This is the main turning housing of a 160 mm drive wheel with its motor inside. Heights are from the wheel's outer face.

- Bearing: 35 x 11, from 15 to 26.
- Steel magnet ring: 113.28 across, from 12.5 to 50, with a straight knurl from 40 to 48 that still bites when the hot housing has outgrown the press; true to the bearing, for a 0.5 air gap.
- Cover: 132 across, joint face at 54, spigot 113.93 across reaching down to 51 with an O-ring at 52.45; six M4 x 12 screws on radius 61, 6 mm in its flange.
- Sensor lid, flush in the outer face: 53 across and 3 thick, spigot 35.95 across to 6.5 with an O-ring at 4.8; three M3 x 8 screws on radius 22.3 at 0, 120 and 245 degrees.
- Rubber tread moulded on from 12 to 54.
- Standing windings come down to 9.9; up to 26, they and their carrier stay outside radius 28.5.
- Standing sensor: 28.4 across, from 5.4 to 14.2, put in from the outer face.
- 750 N, trebled in knocks, with 250 N sideways; 15 N m; IP54.
- 6,000 a year.

Thin walls, bosses and ribs at 6,000 a year point to die-casting, in A380. Bearing seat, magnet ring seat and cover spigot bore are turned in one chucking, because their common axis decides the 0.5 gap. The lid's seat follows in a second.

The bearing seat is 34.97, a 0.03 press for a ring that turns under its load. At 85 C the aluminium gives up over 0.02 of that, so the ring is bonded with retaining compound too. The magnet ring's seat is 113.2 and ends in a shoulder at 12.5. Above it the bore steps out to 114, so the ring passes the O-ring's surface without touching it.

The floor is 3.5 thick, with six ribs that end at 8, below the windings. The rim round the magnet ring is 4 to 5 thick.

Six bosses stand out of the rim under a 132 flange. They give the M4 threads their depth and key the rubber. Three inner bosses give depth to the lid's M3 threads. All the threads stay blind, so no screw hole leaks.

The model, in build123d:

```python
"""Shell."""

import functools
import math
from build123d import *

STOCK = 0.5  # on the machined faces of die castings
LEAD_IN = 0.5
NOSE = 0.2  # in the corners of bores
TREAD_Z1 = 54
FLANGE_R = 66
JOINT_Z = TREAD_Z1
CROWN_R = 53.8
CROWN_FOOT_R = 54.7
SCREW_R, SCREWS = 61, 6
SCREW_D = 4
SCREW_PITCH = 0.7
COVER_ROOM_R = 50.6
SPIGOT_R = 57
SPIGOT_Z = 51
RIBS = 6
RIB_ROOT = 3
RIB_TIP = 2.4
SHELL_RIB = 4.5
BLIND_BEARING, BLIND_BEARING_Z = (15, 35, 11, 21.7), 15  # 6202
BLIND_BEARING_TOP = BLIND_BEARING_Z + BLIND_BEARING[2]
RING_PRESS = 0.03
SHELL_SEAT_R = (BLIND_BEARING[1] - RING_PRESS) / 2
SHELL_FLOOR, SHELL_STEP_Z, SHELL_LEDGE_Z = 3.5, 5, 9
SHELL_FOOT_R, SHELL_NECK_R, SHELL_FLANGE_Z = 60.5, 61.7, 50
SHELL_BOSS_R, SHELL_BOSS_Z, SHOULDER_R, SHOULDER_Z = 21, BLIND_BEARING_TOP, 15.8, 12
LUG_R, LUG_TIP_R, LUG_Z, LUG_H = 4.2, 3.8, 40, 11
TAP_DEPTH, DRILL_DEPTH = 8, 10.5
LID_R = 26.5
LID_T = 3
LID_GAP = 0.25
MOUTH_R = 18
MOUTH_Z = 7
LID_SCREW_R, LID_SCREWS = 22.3, (0, 120, 245)  # uneven, so that lid and magnet go back one way only
LID_SCREW = (3, 8, 5.5, 3.2)
LID_PITCH = 0.5
LID_TAP_DEPTH, LID_DRILL_DEPTH, LID_LUG_R, LID_LUG_Z = 6.2, 8, 3.4, 13.2
IRON_R = 56.6
IRON_Z0 = 12.5
IRON_Z1 = 50
UP = (Align.CENTER, Align.CENTER, Align.MIN)


def outline(corners, plane=Plane.XZ):
    """A closed sketch through (u, v) corners; a third number rounds that corner."""
    with BuildSketch(plane) as sketch:
        Polygon(*[c[:2] for c in corners], align=None)
        for u, v, radius in (c for c in corners if len(c) == 3):
            fillet(sketch.vertices().sort_by_distance((u, v, 0))[0], radius)
    return sketch.sketch


def on_circle(radius, bearings, z=0):
    return [Rot(0, 0, bearing) * Pos(radius, 0, z) for bearing in bearings]


def drill_point(d):
    return d / 2 / math.tan(math.radians(59))


def tapped_hole(d, pitch, tap_depth, drill_depth):
    """A blind tapped hole that goes down from z = 0."""
    core = d - pitch
    with BuildPart() as hole:
        revolve(outline([(0, 0), (d / 2, 0), (d / 2, -tap_depth), (core / 2, -tap_depth), (core / 2, -drill_depth), (0, -drill_depth - drill_point(core))]), Axis.Z)
    return hole.part


def rib_section(x, z, height):
    """A drafted rib across the radius at x, rooted a little way into the wall at z."""
    blend = math.copysign(0.7, height)
    half = [(RIB_ROOT / 2 + 2, z - blend), (RIB_ROOT / 2, z + blend, 1.5), (RIB_TIP / 2, z + height, 0.8)]
    return outline([(-u, *rest) for u, *rest in half[::-1]] + half, Plane.YZ.offset(x))


SHELL_FACE = [(CROWN_R, 0, 2), (CROWN_FOOT_R, SHELL_STEP_Z, 1.5), (SHELL_FOOT_R, SHELL_STEP_Z, 2)]
SHELL_STEP = [(IRON_R, IRON_Z1), (SPIGOT_R, SPIGOT_Z - 0.3)]  # the knurl passes the sealing bore without touching it
SHELL_NECK = (SHELL_NECK_R, SHELL_FLANGE_Z, 1)


@functools.cache
def shell_casting():
    top, bore, recess, seat = JOINT_Z + STOCK, BLIND_BEARING[1] / 2, LID_R + LID_GAP, LID_T + SHELL_FLOOR
    with BuildPart() as rib:
        extrude(rib_section(SHELL_BOSS_R - 1, SHELL_FLOOR, SHELL_RIB), amount=CROWN_R - SHELL_BOSS_R - 1, dir=(1, 0, 0))
        Cylinder(recess, 2 * LID_T, mode=Mode.SUBTRACT)
    with BuildPart() as casting:
        revolve(outline([
            *SHELL_FACE, SHELL_NECK, (FLANGE_R + 0.4, SHELL_FLANGE_Z), (FLANGE_R + 0.6, top), (IRON_R - 0.3, top), (IRON_R - 1.2, SHELL_LEDGE_Z, 1.5),
            (COVER_ROOM_R + 0.4, SHELL_LEDGE_Z, 1.5), (COVER_ROOM_R - 0.4, SHELL_FLOOR, 1.5), (recess + 4, SHELL_FLOOR, 1.5), (recess + 1.5, seat, 1.5),
            (SHELL_BOSS_R + 0.7, seat, 1.5), (SHELL_BOSS_R, SHELL_BOSS_Z), (bore - 0.3, SHELL_BOSS_Z), (bore - 0.8, BLIND_BEARING_Z + STOCK), (SHOULDER_R, BLIND_BEARING_Z + STOCK),
            (SHOULDER_R - 0.3, SHOULDER_Z), (MOUTH_R - 0.9, SHOULDER_Z, 0.8), (MOUTH_R - 0.3, LID_T - STOCK), (recess - 0.6, LID_T - STOCK, 0.8), (recess - 0.3, 0)]), Axis.Z)
        with Locations(*on_circle(LID_SCREW_R, LID_SCREWS, seat - 1)):  # bosses of the lid's screws
            Cone(LID_LUG_R + 0.3, LID_LUG_R, LID_LUG_Z - seat + 1, align=UP)
        with Locations((0, 0, LUG_Z)), PolarLocations(SCREW_R, SCREWS):  # screw bosses, which also key the tread
            Cone(LUG_TIP_R, LUG_R, LUG_H, align=UP)
        with PolarLocations(0, RIBS, 180 / RIBS):
            add(rib.part)
    return casting.part


top, bore, recess = JOINT_Z + 1, SHELL_SEAT_R, LID_R + LID_GAP
cover_hole, lid_hole = tapped_hole(SCREW_D, SCREW_PITCH, TAP_DEPTH, DRILL_DEPTH), tapped_hole(LID_SCREW[0], LID_PITCH, LID_TAP_DEPTH, LID_DRILL_DEPTH)
with BuildPart() as shell:
    add(shell_casting())
    # joint face, flange and the seat of back iron and cover spigot
    revolve(outline([(IRON_R - 3, IRON_Z0), (IRON_R, IRON_Z0, NOSE), *SHELL_STEP, (SPIGOT_R, JOINT_Z - LEAD_IN), (SPIGOT_R + LEAD_IN, JOINT_Z), (FLANGE_R, JOINT_Z),
                     (FLANGE_R, SHELL_FLANGE_Z - 1), (FLANGE_R + 2, SHELL_FLANGE_Z - 1), (FLANGE_R + 2, top), (IRON_R - 3, top)]), Axis.Z, mode=Mode.SUBTRACT)
    # seat of bearing 6202, P7
    revolve(outline([(0, BLIND_BEARING_Z), (bore, BLIND_BEARING_Z, NOSE), (bore, SHELL_BOSS_Z - LEAD_IN), (bore + 2 * LEAD_IN, SHELL_BOSS_Z + LEAD_IN), (0, SHELL_BOSS_Z + LEAD_IN)]),
            Axis.Z, mode=Mode.SUBTRACT)
    # recess and sealing bore of the encoder lid
    revolve(outline([(0, -1), (recess, -1), (recess, LID_T, NOSE), (MOUTH_R + LEAD_IN, LID_T), (MOUTH_R, LID_T + LEAD_IN), (MOUTH_R, MOUTH_Z, NOSE), (0, MOUTH_Z)]), Axis.Z, mode=Mode.SUBTRACT)
    with Locations((0, 0, JOINT_Z)), PolarLocations(SCREW_R, SCREWS):
        add(cover_hole, mode=Mode.SUBTRACT)
    with Locations(*on_circle(LID_SCREW_R, LID_SCREWS, LID_T)):
        add(lid_hole, rotation=(180, 0, 0), mode=Mode.SUBTRACT)

result = shell.part
```
